- Side wall of a notch in a robot's front. It carries one end of a tilting camera drum and keeps water out of the body.
- Datum: robot's centre on the floor; front −y, this side −x; mm.
- Pivot shaft: 7.95 across, along x at y −138, z 63. When overloaded it slips round. An O-ring in a groove of the shaft, at x −37.5, seals it in its bore. Its clutch clamps 11 mm washers with 130 N on faces at x −34.5 and −48.5.
- Front wall, inside at y −144: M3 screws at x −43, z 35/55/75.
- Ledge above, at z 91: M3 thread (−45, −122), slot for a 3 mm dowel (−45, −112).
- Notch's back wall: y −97.5 to −93.5, ending at x −38.5.
- Cover below, at z 27: M3 screw (−39, −108), 1.5 mm cord.
- A post may push the shaft back with 1 kN, through the drum's bearing at x −31.5.
- 100 a year.

The clutch fixes the thickness at 14 mm, and the joints lie on five sides, so this is a milled block of 6061-T6, anodised.

The shaft gets an 8 mm bore through the full thickness: 0.05 mm of play lets it slip, and its O-ring closes the gap. A pocket 9 mm deep lightens the rest and leaves a 5 mm web. It starts 7 mm behind the shaft's axis, so the washer of 5.5 mm radius still lies on solid metal.

Three front threads take the 1 kN push as tension. The push comes on 11.5 mm beside them, so the block pries on its outer edge, 5.5 mm beyond them, and together they pull 1000 × 17/5.5 = 3090 N. The shaft lies 8 mm above their middle, so the top screw gets most: 3090/3 + 1000 × 8/40 = 1230 N, if the dowel takes none of it. An M3 screw of A2-70 stainless yields at 5.03 × 450 = 2260 N. A fourth screw draws the block up to the ledge through a 4 mm rim; a slot below it lets the driver in. The dowel sets the block sideways.

Cut edges can't all be seated on gaskets at once. So a channel 2 mm wide runs up the front edge, over the top and down the rebate, to be filled with sealant after the screws are tight. It swerves round the front screws and leaves them outside. A groove below takes the cover's cord.

CAD program (CadQuery, mm):

```python
"""Right cheek."""

import cadquery as cq

HALF_W, HALF_L = 155, 148
CLEARANCE = 25
COVER_T = 2
RIM_Z = CLEARANCE + COVER_T
NOTCH_X = 34.5
NOTCH_Y = -97.5
WALL = 4
BOSS_Z = 91
GROOVE_W = 2
GROOVE_DEPTH = 1.1
CORD_X = 44
CORD_BEND = 2.5
CORD_JOG = (-117.5, -112.5)  # y from where to where it swerves round a cheek's cover screw
SCREW_IN = 4.5  # cover screws from the edge
PITCH = {2: 0.4, 2.5: 0.45, 3: 0.5, 4: 0.7, 5: 0.8}
CLEAR = {2: 2.4, 2.5: 2.9, 3: 3.4, 5: 5.5}
M3_DEPTH = 7.5
LEAD_IN = 0.4
DRUM_Y = -138
DRUM_Z = 63
DRUM_ROOM_R = 5.5
DOWEL_PRESS = 2.98
CHEEK_X, CHEEK_LAP, CHEEK_WEB, CHEEK_PLAY = 48.5, 4, 4, 0.2
CHEEK_SCREW_X, CHEEK_SCREW_Z = 43, (35, 55, 75)
CHEEK_COVER_SCREW = (NOTCH_X + SCREW_IN, -108)
CHEEK_RIM = 4
LEDGE_SCREW = (45, -122)
DRIVER_WAY = 7
CHEEK_DOWEL = (45, -112)
SEAL_X, SEAL_DEPTH = NOTCH_X + CHEEK_LAP + GROOVE_W / 2, 1.2  # the channel round each cheek
SEAL_BESIDE, SEAL_PAST, SEAL_BEND = 3.5, 4, 1.5  # it passes the three front screws on the bay's side, and leaves them outside
STUB_D = 8
STUB_L = CHEEK_X - NOTCH_X


def tapped(part, place, points, size, depth):
    """A blind thread, with two pitches of core hole under it."""
    part = part.copyWorkplane(place).pushPoints(points).hole(size, depth)
    return part.copyWorkplane(place).pushPoints(points).hole(size - PITCH[size], depth + 2 * PITCH[size])


def groove(plane, points, bend, depth):
    """A groove along a closed line with rounded corners."""
    line = cq.Wire.makePolygon([plane.toWorldCoords(p) for p in points], close=True)
    line = line.fillet2D(bend, line.Vertices())
    edges = line.offset2D(GROOVE_W / 2) + line.offset2D(-GROOVE_W / 2)
    return cq.Workplane(plane).newObject(edges).toPending().extrude(depth)


def cord_groove():
    """The cover seal along the cheek and behind the notch; the loop closes clear of the cheek."""
    front, rear = WALL / 2 - HALF_L, NOTCH_Y + WALL / 2
    points = [(SEAL_X, front), (HALF_W, front), (HALF_W, 0), (0, 0), (0, rear),
              (CORD_X, rear), (CORD_X, CORD_JOG[1]), (SEAL_X, CORD_JOG[0])]
    return groove(cq.Plane.named("XY", (0, 0, RIM_Z)), points, CORD_BEND, GROOVE_DEPTH)


def cheek_plan():
    """The rebate takes the end of the notch's back wall.."""
    front, back, lap = WALL - HALF_L, NOTCH_Y + WALL, NOTCH_X + CHEEK_LAP + CHEEK_PLAY
    return [(NOTCH_X, front), (CHEEK_X, front), (CHEEK_X, back), (lap, back), (lap, NOTCH_Y - CHEEK_PLAY), (NOTCH_X, NOTCH_Y - CHEEK_PLAY)]


def seal_line(bottom, top):
    """The middle of the channel in a cheek's front edge, as x and z: it swerves round the three screws.."""
    x, low, high = CHEEK_SCREW_X + SEAL_BESIDE, CHEEK_SCREW_Z[0] - SEAL_PAST, CHEEK_SCREW_Z[-1] + SEAL_PAST
    return [(SEAL_X, bottom), (HALF_W, bottom), (HALF_W, top), (SEAL_X, top), (SEAL_X, high), (x, high), (x, low), (SEAL_X, low)]


def seal_channel(bottom):
    """Up a cheek's front edge, along its top and down its rebate, from the height bottom."""
    front, rear = WALL - HALF_L, NOTCH_Y + (WALL + GROOVE_W) / 2
    # the loop closes below and above the cheek
    up_front = groove(cq.Plane.named("XZ", (0, front, 0)), seal_line(bottom - 10, BOSS_Z + 10), SEAL_BEND, -SEAL_DEPTH)
    over_top = (
        cq.Workplane("YZ", origin=(SEAL_X, 0, 0))
        .polyline([(rear, bottom), (rear, BOSS_Z), (front, BOSS_Z), (front, BOSS_Z - SEAL_DEPTH),
                   (rear - GROOVE_W, BOSS_Z - SEAL_DEPTH), (rear - GROOVE_W, bottom)])
        .close()
        .extrude(GROOVE_W / 2, both=True)
    )
    return up_front, over_top


def cheek():
    """Side wall of the notch on the +x side, from the robot's datum; the last lines mirror it to -x."""
    front = WALL - HALF_L
    plate = (
        cq.Workplane("XY", origin=(0, 0, RIM_Z))
        .polyline(cheek_plan())
        .close()
        .extrude(BOSS_Z - RIM_Z)
        .faces(">Z")
        .edges()
        .chamfer(LEAD_IN)
    )
    for channel in seal_channel(RIM_Z):
        plate = plate.cut(channel)
    plate = plate.cut(cord_groove()).cut(cheek_pocket())

    driver_way = cq.Workplane("XY", origin=(LEDGE_SCREW[0] - DRIVER_WAY / 2, LEDGE_SCREW[1], RIM_Z)).box(
        CHEEK_X, DRIVER_WAY, DRUM_Z - RIM_Z, centered=(False, True, False)
    )
    plate = plate.cut(driver_way)

    plate = (
        plate.copyWorkplane(cq.Workplane("ZY", origin=(NOTCH_X, DRUM_Y, DRUM_Z)))
        .pushPoints([(0, 0)])
        .cskHole(STUB_D, STUB_D + 2 * LEAD_IN, 90, STUB_L)
    )
    plate = tapped(plate, cq.Workplane("XZ", origin=(0, front, 0)), [(CHEEK_SCREW_X, z) for z in CHEEK_SCREW_Z], 3, M3_DEPTH)
    under = cq.Workplane(cq.Plane((*CHEEK_COVER_SCREW, RIM_Z), (1, 0, 0), (0, 0, -1)))
    plate = tapped(plate, under, [(0, 0)], 3, M3_DEPTH)

    top = cq.Workplane("XY", origin=(0, 0, BOSS_Z))
    plate = plate.copyWorkplane(top).pushPoints([LEDGE_SCREW]).hole(CLEAR[3], CHEEK_RIM)
    return (
        plate.copyWorkplane(top)
        .pushPoints([CHEEK_DOWEL])
        .cskHole(DOWEL_PRESS, DOWEL_PRESS + 2 * LEAD_IN, 90, CHEEK_RIM)
    )


def cheek_pocket():
    return (
        cq.Workplane("YZ", origin=(CHEEK_X, DRUM_Y + 23, DRUM_Z))
        .rect(32, 2 * (BOSS_Z - CHEEK_RIM - DRUM_Z))
        .extrude(NOTCH_X + CHEEK_WEB + 1 - CHEEK_X)
        .edges("|X")
        .fillet(DRUM_ROOM_R)
    )


result = cheek().mirror("YZ")
```
